Design the lid of a valve's hand gear, which also carries the air actuator above it and passes on up to 251 N m of its torque; it stands in the rain, and 2,000 are needed a year. Measured from the middle of the gear case's base (x away from the worm, y towards the handwheel, z up), its rim, x -103 to 60 and up to 122 mm wide, ends at z 61 under a 0.5 mm gasket, with M8 threads at (-95, ±39) and (50, ±51) and 5 mm dowels at (-52, -41) and (53, 30). The wheel has a shoulder at z 60 and a 40 mm journal up to z 76 with an O-ring round it at z 68, a 24 mm coupling rises to the actuator's F07 base at z 136 (55 mm recess, M8 on 70 mm), and the clutch bail, which swings up to z 105, must pass beneath the actuator.

Lid and actuator stand are one A380 die casting, which saves a joint in the torque's path. The table at 136 mm leaves 31 mm above the raised bail, and room to put the actuator's screws in from below.

A hollow column carries the table. Just under it the column is 53 mm outside and 44.5 mm inside, so 251 N m gives about 16 MPa of shear even without the crossed 5 mm ribs beside it. The coupling turns freely inside.

The table is 7 mm thick, with 9 mm holes for the four screws and a 54.9 mm spigot. Skirts along two sides hide the screw heads. They run straight and stay open at the ends, so two slides can form the whole pedestal and draw out.

Below, a 40 mm bore guides the wheel's journal. Its boss ends at 60.6 mm, which leaves the wheel 0.6 mm of end float. The dowel holes keep this bore in line with the case's. Powder coating protects the outside.

The part in build123d (millimetres):

```python
"""Gear cover."""

from math import copysign, radians, sqrt, tan
from build123d import *

Z = Vector(0, 0, 1)
SIDES = (-1, 1)
RUN = 0.05
LEAD_IN, RAMP = 0.6, 30  # how far a bore's mouth widens for a seal, and at what angle
F07_PCD = 70
SPIGOT_D = 55
SPIGOT_H = 2.5
F07 = [(i * F07_PCD / sqrt(8), j * F07_PCD / sqrt(8)) for i in SIDES for j in SIDES]
BOX_H, BOX_X, BOX_W, NOSE_X, NOSE_W, WALL, DRAFT = 61, (-45, 60), 122, -103, 94, 5, 1.5
GASKET_T = 0.5
DOWEL_D = 5
DOWEL_HOLE = 6.5
DOWELS = [(-52, -41), (53, 30)]
COVER_Z, COVER_TOP, PEDESTAL_Z = BOX_H + 0.9 * GASKET_T, 73, 136
TABLE_L, TABLE_W, TABLE_H, TABLE_T, COLUMN_D, RIB_T, RIB_X = 114, 90, 15, 7, 56, 5, -83
COVER_BOLTS = [(x, s * y) for x, y in ((-95, 39), (50, 51)) for s in SIDES]
ECC_Z = 38
JOURNAL_D = 40
JOURNAL_Z = (2, 76)
SHOULDER_Z = (20, 60)
END_FLOAT = 0.6


def boss(d, at, way, length, mode=Mode.ADD):
    add(Solid.make_cylinder(d / 2, length, Plane(at, z_dir=way)), mode=mode)


def hole(d, at, way, depth):
    boss(d, at, way, depth, Mode.SUBTRACT)


def cone(d, at, way, length, draft, mode=Mode.ADD):
    """A cast boss or core that narrows from d by its draft."""
    add(Solid.make_cone(d / 2, d / 2 - length * tan(radians(draft)), length, Plane(at, z_dir=way)), mode=mode)


def lead_in(d, at, way, size=LEAD_IN):
    """A ramp that leads a seal into a bore along way."""
    cone(d + 2 * size, at, way, 3 * size, RAMP, Mode.SUBTRACT)


def box_plan(inset=0):
    with BuildSketch() as plan:
        with Locations((sum(BOX_X) / 2, 0)):
            RectangleRounded(BOX_X[1] - BOX_X[0] - 2 * inset, BOX_W - 2 * inset, 12 - inset)
        with Locations((NOSE_X / 2, 0)):
            RectangleRounded(-NOSE_X - 2 * inset, NOSE_W - 2 * inset, 8 - inset)
    return plan.sketch


def cover_casting(stock=0):
    """Two slides along x form the pedestal; its skirts hide the actuator's screws."""
    slide, seat = 0.75, PEDESTAL_Z - TABLE_T
    with BuildPart() as table:
        with BuildSketch(Plane.YZ):
            with Locations((0, PEDESTAL_Z - TABLE_H)):
                Rectangle(TABLE_W, TABLE_H + 3, align=(Align.CENTER, Align.MIN))
                Rectangle(TABLE_W - 2 * WALL, TABLE_H - TABLE_T + 0.3, align=(Align.CENTER, Align.MIN), mode=Mode.SUBTRACT)
        extrude(amount=TABLE_L / 2, both=True, taper=slide)
        with BuildSketch(Plane.XY.offset(PEDESTAL_Z + stock)):
            RectangleRounded(TABLE_L, TABLE_W + 0.2, 7)
        extrude(amount=-TABLE_H - 2, mode=Mode.INTERSECT)
    with BuildPart() as ribs:
        with BuildSketch(Plane.YZ):
            with Locations((0, COVER_TOP)):
                Rectangle(RIB_T, 2 * PEDESTAL_Z)
        extrude(amount=-RIB_X, both=True, taper=slide)
        with BuildSketch(Plane.XZ):
            Polygon((RIB_X, COVER_TOP - 2), (BOX_X[1] - 3, COVER_TOP - 2), (TABLE_L / 2 - 1, seat + 2), (1 - TABLE_L / 2, seat + 2), (1 - TABLE_L / 2, PEDESTAL_Z - TABLE_H), align=None)
        extrude(amount=RIB_T, both=True, mode=Mode.INTERSECT)
        with BuildSketch(Plane.YZ):
            with Locations((0, COVER_TOP - 2)):
                Trapezoid(BOX_W - 14, seat + 4 - COVER_TOP, 79, align=(Align.CENTER, Align.MIN))
        extrude(amount=RIB_T / 2, both=True, taper=5)
    with BuildPart() as room:
        with BuildSketch(Plane.XY.offset(COVER_Z - stock)):
            add(box_plan(WALL))
        extrude(amount=COVER_TOP - WALL + 0.5 - COVER_Z + stock, taper=3)
        for d, places in ((17, COVER_BOLTS), (13, DOWELS)):
            for x, y in places:
                cone(d, (x, y, COVER_TOP), -Z, 15, 3, Mode.SUBTRACT)
    with BuildPart() as cover:
        with BuildSketch(Plane.XY.offset(COVER_Z - stock)):
            add(box_plan())
        extrude(amount=COVER_TOP - COVER_Z + 2, taper=DRAFT)
        with BuildSketch(Plane.YZ):
            Rectangle(2 * BOX_W, 2 * (COVER_TOP + 0.5))
        extrude(amount=-NOSE_X, both=True, taper=slide, mode=Mode.INTERSECT)
        add(room.part, mode=Mode.SUBTRACT)
        add(table.part)
        add(ribs.part)
        cone(COLUMN_D, (0, 0, COVER_TOP - 2), Z, seat + 4 - COVER_TOP, 1.3)
        with BuildSketch(Plane.XY.offset(COVER_TOP - 1)):  # flat seats for the bolts
            for x, y in COVER_BOLTS:
                SlotCenterPoint((x + copysign(10, x), y), (x, y), 16.5)
        extrude(amount=2, mode=Mode.SUBTRACT)
        for x, y in COVER_BOLTS:
            cone(8.5, (x, y, COVER_Z - stock), Z, 9, 2.5, Mode.SUBTRACT)
        for x, y in DOWELS:
            cone(DOWEL_D - 0.8, (x, y, COVER_Z - stock), Z, DOWEL_HOLE + stock, 2, Mode.SUBTRACT)
        cone(JOURNAL_D + 12, (0, 0, COVER_TOP - 2), -Z, COVER_TOP - 2 - END_FLOAT - SHOULDER_Z[1] + stock, 3)
        boss(SPIGOT_D - 2 * RUN + 2 * stock, (0, 0, PEDESTAL_Z), Z, SPIGOT_H + stock)
        for s in SIDES:  # flat seats for the screws' heads
            with Locations((0, s * F07[-1][1], seat + 1)):
                Box(2 * F07[-1][0] + 15, 15, 2)
        cone(JOURNAL_D + 5, (0, 0, PEDESTAL_Z + 4), -Z, PEDESTAL_Z + 2 - JOURNAL_Z[1], 1.2, Mode.SUBTRACT)
        cone(JOURNAL_D - 0.8, (0, 0, SHOULDER_Z[1] - 1), Z, JOURNAL_Z[1] - SHOULDER_Z[1] + 1, 2, Mode.SUBTRACT)
    return cover.part


with BuildPart() as cover:
    add(cover_casting())
    hole(JOURNAL_D, (0, 0, ECC_Z), Z, ECC_Z + 10)
    lead_in(JOURNAL_D, (0, 0, SHOULDER_Z[1] + END_FLOAT), Z)
    for x, y in DOWELS:
        hole(DOWEL_D + 0.03, (x, y, COVER_Z), Z, DOWEL_HOLE)
    for x, y in F07:
        hole(9, (x, y, PEDESTAL_Z), -Z, TABLE_T + 1)
    for x, y in COVER_BOLTS:
        hole(9, (x, y, COVER_TOP), -Z, 15)

result = cover.part
```
